A robot thumb swings on an upright 8 mm hollow shaft, 16.5 mm in front of a flat frame plate, and this gearbox body carries the shaft and its drive; 200 are needed a year. With heights from the wrist, a wheel 22.4 mm across and 4.8 mm wide turns at 68 mm, a worm lies across behind it at 14.15 mm between axes, with its 12 mm gearmotor in a window of the plate, and the thumb's underside is at 85.5 mm. Two tendons of 175 N each, and 263 N at the motors' peak, come through a slot in the plate at 42 to 53 mm and turn upward over pulleys 6.2 mm wide into the shaft, 0.75 mm either side of its axis. The thumb adds 1.1 N m of tilt, or 1.65 N m at peak, and the worm 112 N of thrust, or 167 N at peak. A dowelled cap on the body's side, 9 mm from the shaft's axis, holds the worm's 11 mm thrust bearing. An angle sensor board lies on the body's flank, 8.3 mm from that axis, and four thin wires, laced to the body, go up the shaft with the tendons.

Shaft, worm and pulleys must keep their places to each other under load, so one block of 6061-T6 locates all three. Both shaft bearing seats are bored in line.

The 12 mm bearings sit in a roof and a deck with centres 20.7 mm apart, so 1.1 N m of tilt becomes 53 N on each, and the peak's 1.65 N m becomes 80 N. The tendons pull the thumb down with 350 N, and with 526 N at peak. That goes through a thrust bearing on the 3.8 mm roof, at 82.5 mm. Between roof and deck the block is open at the front, so the wheel slides in sideways before the shaft passes through it.

Below the deck a 6.4 mm slot forms two cheeks for the pulleys' pins. The tendons leave backward from there, so their pull presses the housing on to the plate, and three M2 screws suffice. A boss reaches into the plate's window with the worm's second bearing seat and the gearhead's pilot, bored in line.

CAD program (CadQuery, mm):

```python
"""Thumb housing."""

import math
import cadquery as cq

FRAME_FRONT = -17
HOLLOW = 3.2
BOND = 0.02
TIGHT_DOWEL, SLIP_DOWEL = 2, 2.02  # the holes that grip and that locate an oversize dowel
PULLEY_R = 3.4
LACE_D = 1.3
LACE_PITCH = 2.4
LACE_BRIDGE = 2
KNOT_D = 4
MODULE = 0.7
WHEEL_TEETH = 29
WORM_PITCH_D = 8
CENTRES = (MODULE * WHEEL_TEETH + WORM_PITCH_D) / 2
WORM_FOOT = -8
WORM_SHOULDER = 11
FOOT_BEARING = (5, 9, 3)
MOTOR_FACE = -14.5
MOTOR_PILOT = 6
MOTOR_SCREW_R = 4.75
MOTOR_WALL = 1.7
PLATE_HALF = 5.3
ANGLE_BOARD_HOLE = (10, -2.7)
THUMB_X = 26
THUMB_Y = -33.5
IDLERS, IDLER_GUARD = {"mcp": (THUMB_Y + PULLEY_R + 0.75, 52.6), "pip": (THUMB_Y + PULLEY_R - 0.75, 45.6)}, (-30.4, 40.7)
THUMB_WHEEL_Z = 68
THUMB_WORM_X = 24
THUMB_WORM_Y = THUMB_Y + CENTRES
HOUSING_X0, HOUSING_X1 = 13.3, THUMB_WORM_X + WORM_SHOULDER
HOUSING_BOTTOM, DECK_UNDER, DECK_TOP, ROOF_UNDER, HOUSING_TOP, HOUSING_NOSE = 38.8, 57, 61.5, 78.7, 82.5, 8.3
THUMB_BEARING = (8, 12, 3.5)
HOUSING_SCREWS, HOUSING_FLANK_Y, THUMB_SENSOR_Z = [(23.7, 79.3), (18, 58), (18, 47.5)], THUMB_Y + 7, 77.5
HOUSING_TIE = (THUMB_Y, 54)
CAP_SCREWS, CAP_DOWELS = [(-1.3, -8.8), (-1.3, 8.8)], [(-1.3, -12.3), (-1.3, 12.3)]  # from the worm's axis
M2_PITCH = 0.4


def side(x=0):
    """Sketch in (y, z); extrudes toward +x."""
    return cq.Workplane("YZ", origin=(x, 0, 0))


def level(z=0):
    return cq.Workplane("XY", origin=(0, 0, z))


def window(plane, u0, v0, u1, v1):
    return plane.moveTo(u0, v0).rect(u1 - u0, v1 - v0, centered=False)


def nose_tangent(x, y, turn):
    """Angle at which a line from (x, y) touches the nose."""
    u, v = x - THUMB_X, y - THUMB_Y
    return math.atan2(v, u) + turn * math.acos(HOUSING_NOSE / math.hypot(u, v))


def on_nose(angle):
    return THUMB_X + HOUSING_NOSE * math.cos(angle), THUMB_Y + HOUSING_NOSE * math.sin(angle)


def blind_holes(spots, d, core, depth, pilot_depth):
    """Cutters for finished holes, each with its narrower pilot and drill point below."""
    r, c = d / 2, core / 2
    cutter = (
        cq.Workplane("XZ")
        .polyline([(0, 0), (r, 0), (r, -depth), (c, -depth), (c, -pilot_depth), (0, -pilot_depth - c * 0.36)])
        .close()
        .revolve(360, (0, 0, 0), (0, 1, 0))
        .val()
    )
    return spots.eachpoint(lambda loc: cutter.moved(loc), True)


def tapped(spots, depth):
    """M2 threads."""
    return blind_holes(spots, 2, 2 - M2_PITCH, depth, depth + 1.5 * M2_PITCH + 0.1)


def reamed(spots, d, depth):
    return blind_holes(spots, d, d - 0.15, depth, depth + 0.6)


WORM_R = WORM_PITCH_D / 2 + MODULE
WORM_WAY = 2 * WORM_R + 0.3
FLANK_ANGLE = nose_tangent(HOUSING_X0, HOUSING_FLANK_Y, 1)
FLANK_WAY = cq.Vector(math.cos(FLANK_ANGLE), math.sin(FLANK_ANGLE), 0)
SENSOR_SEAT = cq.Plane(
    origin=(*on_nose(FLANK_ANGLE), THUMB_SENSOR_Z),
    xDir=FLANK_WAY.cross(cq.Vector(0, 0, 1)),
    normal=FLANK_WAY,
)

housing = (
    level(HOUSING_BOTTOM)
    .moveTo(HOUSING_X1, FRAME_FRONT)
    .lineTo(HOUSING_X0, FRAME_FRONT)
    .lineTo(HOUSING_X0, HOUSING_FLANK_Y)
    .lineTo(*on_nose(FLANK_ANGLE))
    .threePointArc((THUMB_X, THUMB_Y - HOUSING_NOSE), on_nose(nose_tangent(HOUSING_X1, THUMB_Y - 1, -1)))
    .lineTo(HOUSING_X1, THUMB_Y - 1)
    .close()
    .extrude(HOUSING_TOP - HOUSING_BOTTOM)
)

# room for the wheel, the wire's way out, and the idlers' cheeks
wheel_room = window(side(HOUSING_X0), -50, DECK_TOP, THUMB_Y + 7.7, ROOF_UNDER).extrude(25).edges("|X").fillet(2.1)
wire_room = (
    side(HOUSING_X0)
    .polyline([
        (-50, DECK_UNDER), (-50, HOUSING_BOTTOM), (THUMB_Y + 2.2, HOUSING_BOTTOM), (THUMB_Y - 1, 43),
        (THUMB_Y - 1, 48), (THUMB_Y - 2.5, 52), (THUMB_Y - 2.5, DECK_UNDER),
    ])
    .close()
    .extrude(25)
    .edges(cq.selectors.NearestToPointSelector((HOUSING_X0 + 12.5, THUMB_Y - 1, 48)))
    .fillet(4.1)
    .edges(cq.selectors.NearestToPointSelector((HOUSING_X0 + 12.5, THUMB_Y - 2.5, DECK_UNDER)))
    .fillet(2.1)
)
front_bevel = (
    side(HOUSING_X0)
    .polyline([(THUMB_Y + 4.5, HOUSING_BOTTOM), (FRAME_FRONT, HOUSING_BOTTOM), (FRAME_FRONT, HOUSING_BOTTOM + 5)])
    .close()
    .extrude(25)
)
housing = housing.cut(wheel_room).cut(wire_room).cut(front_bevel)

# the wheel's way to the worm
housing = housing.cut(
    window(side(THUMB_WORM_X + WORM_FOOT), -35, THUMB_WHEEL_Z - 3, THUMB_WORM_Y, THUMB_WHEEL_Z + 3)
    .extrude(25)
    .edges("|X")
    .fillet(2.1)
)

# boss for the gearhead and the worm's second bearing; it reaches into the frame's window
boss = window(
    side(THUMB_WORM_X + MOTOR_FACE), THUMB_WORM_Y - PLATE_HALF, THUMB_WHEEL_Z - 6.9, FRAME_FRONT, THUMB_WHEEL_Z + 6.9
).extrude(WORM_FOOT - MOTOR_FACE)
boss_front = window(
    side(THUMB_WORM_X + MOTOR_FACE), FRAME_FRONT, THUMB_WHEEL_Z - 5.9, THUMB_WORM_Y + PLATE_HALF, THUMB_WHEEL_Z + 5.9
).extrude(WORM_FOOT - MOTOR_FACE)
# bridge that backs the worm's thrust bearing
bridge = window(
    side(HOUSING_X1), FRAME_FRONT, THUMB_WHEEL_Z - 5.9, THUMB_WORM_Y + 5.9, THUMB_WHEEL_Z + 5.9
).extrude(-2.5)
housing = housing.union(boss).union(boss_front).union(bridge)

housing = housing.cut(
    window(level(HOUSING_BOTTOM), THUMB_X - HOLLOW, -50, THUMB_X + HOLLOW, 0).extrude(DECK_UNDER - HOUSING_BOTTOM)
)

# the thumb's bearing
seat_d = THUMB_BEARING[1] + BOND
thumb_axis = (THUMB_X, THUMB_Y)
housing = (
    housing
    .cut(level(HOUSING_TOP).moveTo(*thumb_axis).circle(10.6 / 2).extrude(-(HOUSING_TOP - DECK_UNDER + 0.1)))
    .cut(level(HOUSING_TOP).moveTo(*thumb_axis).circle(seat_d / 2).extrude(-(HOUSING_TOP - DECK_TOP + THUMB_BEARING[2])))
    .faces(">Z")
    .edges(cq.selectors.RadiusNthSelector(0))
    .chamfer((12.3 - seat_d) / 2)
)

# the worm's way, the seat of its floating bearing and the gearhead's pilot, bored in line
worm_axis = (THUMB_WORM_Y, THUMB_WHEEL_Z)
foot_x = THUMB_WORM_X + WORM_FOOT
_, outside, width = FOOT_BEARING
housing = (
    housing
    .cut(side(HOUSING_X1).moveTo(*worm_axis).circle(WORM_WAY / 2).extrude(WORM_FOOT - WORM_SHOULDER))
    .cut(side(HOUSING_X1).moveTo(*worm_axis).circle(outside / 2).extrude(WORM_FOOT - WORM_SHOULDER - width))
    .cut(side(foot_x).moveTo(*worm_axis).circle((outside - 1.5) / 2).extrude(-(width + 0.3)))
    .cut(side(foot_x).moveTo(*worm_axis).circle(MOTOR_PILOT / 2).extrude(MOTOR_FACE - WORM_FOOT))
)

# the face screws' heads lie under the bearing
motor_screws = [(THUMB_WORM_Y, THUMB_WHEEL_Z + out) for out in (MOTOR_SCREW_R, -MOTOR_SCREW_R)]
housing = (
    housing
    .cut(side(HOUSING_X1).pushPoints(motor_screws).circle(3.2 / 2).extrude(MOTOR_FACE + MOTOR_WALL - WORM_SHOULDER))
    .cut(side(THUMB_WORM_X + MOTOR_FACE).pushPoints(motor_screws).circle(1.7 / 2).extrude(MOTOR_WALL))
)

# two holes, and between them the bridge that a bundle of wires is laced to; the knot is sunk
sunk = HOUSING_X1 - THUMB_X - HOLLOW - LACE_BRIDGE
laces = [(HOUSING_TIE[0] + s * LACE_PITCH / 2, HOUSING_TIE[1]) for s in (-1, 1)]
housing = (
    housing
    .cut(side(HOUSING_X1).moveTo(*HOUSING_TIE).circle(KNOT_D / 2).extrude(-sunk))
    .cut(side(HOUSING_X1 - sunk).pushPoints(laces).circle(LACE_D / 2).extrude(-LACE_BRIDGE))
)

# dowels of the idlers and their guard
housing = housing.cut(
    side(HOUSING_X1)
    .pushPoints([*IDLERS.values(), IDLER_GUARD])
    .circle(TIGHT_DOWEL / 2)
    .extrude(HOUSING_X0 - HOUSING_X1)
)

# screws and dowels of the cap, the frame and the angle sensor's board
cap = cq.Workplane("YZ", origin=(HOUSING_X1, THUMB_WORM_Y, THUMB_WHEEL_Z))
frame_face = cq.Workplane("ZX", origin=(0, FRAME_FRONT, 0))
housing = (
    housing
    .cut(tapped(cap.pushPoints(CAP_SCREWS), 3.8))
    .cut(reamed(cap.pushPoints(CAP_DOWELS), SLIP_DOWEL, 3.8))
    .cut(tapped(frame_face.pushPoints([(z, x) for x, z in HOUSING_SCREWS]), 3.8))
    .cut(tapped(cq.Workplane(SENSOR_SEAT).pushPoints([ANGLE_BOARD_HOLE]), 3.9))
)

result = housing
```
